On the inner face of a cabinet door, this part guides the pin of a swinging stay and stops the door at 120°; rubber buffers stop it when shut. Measured along the door from the hinge axis, the 7.85 mm pin moves from 453.5 mm, shut, to 200.3 mm, fully open, always 17.5 mm from the door's inner face, and hangs 20 mm down from the stay, a flat bar that slides on this part's level top. A bracket on the frame reaches to 161.5 mm when the door is shut, the frame's front is then 38.5 mm from the door's inner face, a stiffener lies 45 mm below the top, and the pin pulls with up to 760 N at the stop, on 3000 doors a year.

The pin needs a slot parallel to the door, and the slot's end has to be the stop. An angle of 2.5 mm DC01 sheet gives both: a leg 30 mm high is spot welded to the door, and a ledge 29 mm deep carries the slot. It is laser cut, bent and coated with the door.

The slot begins 196 mm from the hinge axis, where the pin's edge arrives at 120°. It ends at 461.5 mm, 4 mm beyond the pin's edge with the door shut, so the buffers stop the door and not the track. At 8.65 mm wide it gives the pin 0.8 mm of play.

At the stop, the pin presses on the sheet with 760 / (7.85 x 2.5) = 39 MPa. Beyond each end of the slot 15 mm of sheet remains, so tearing out would mean shearing two planes at 760 / (2 x 15 x 2.5) = 10 MPa. The track starts 20 mm clear of the frame's bracket.

CAD program (CadQuery, mm):

```python
"""Stay track. The slot's inner end stops the door. Origin: on its top, at the door's inner face, in the middle of the door's width; the hinge axis is at x = -313.5."""

import math
import cadquery as cq

FRAME_T = 2.5
DOOR_T = 1.5
DOOR_W = 646
DOOR_SWING = 120
BARREL_D = 16
PIN_D = 8
PIN_PLAY = 0.15
HINGE_IN = DOOR_T + BARREL_D / 2
HINGE_X, HINGE_Y = -DOOR_W / 2 + HINGE_IN, HINGE_IN
STAY_X = -165
STAY_Y = 19
STAY_L = 305
STAY_LEG, TRACK_D, TRACK_END, TRACK_PLAY = 30, 29, 15, 0.8


def stay_pin_x(swing):
    """Where the stay's pin stands along the door, when this is so many degrees open."""
    a, x, y = math.radians(swing), STAY_X - HINGE_X, STAY_Y - HINGE_Y
    along, across = x * math.cos(a) - y * math.sin(a), x * math.sin(a) + y * math.cos(a) - y
    return HINGE_X + along + math.sqrt(STAY_L ** 2 - across ** 2)


r = (PIN_D - PIN_PLAY) / 2
x0, x1 = stay_pin_x(DOOR_SWING) - r, stay_pin_x(0) + PIN_D
bend = 2 * FRAME_T  # outside radius; the inside radius is one thickness

track = (
    cq.Workplane("YZ", origin=(x0 - TRACK_END, 0, 0))
    .moveTo(TRACK_D, 0)
    .lineTo(bend, 0)
    .tangentArcPoint((0, -bend), relative=False)
    .lineTo(0, -STAY_LEG)
    .lineTo(FRAME_T, -STAY_LEG)
    .lineTo(FRAME_T, -bend)
    .tangentArcPoint((bend, -FRAME_T), relative=False)
    .lineTo(TRACK_D, -FRAME_T)
    .close()
    .extrude(x1 - x0 + 2 * TRACK_END)
)
slot = (
    cq.Workplane("XY", origin=((x0 + x1) / 2, STAY_Y - DOOR_T, 0))
    .slot2D(x1 - x0, 2 * r + TRACK_PLAY)
    .extrude(-FRAME_T)
)

result = track.cut(slot)
```
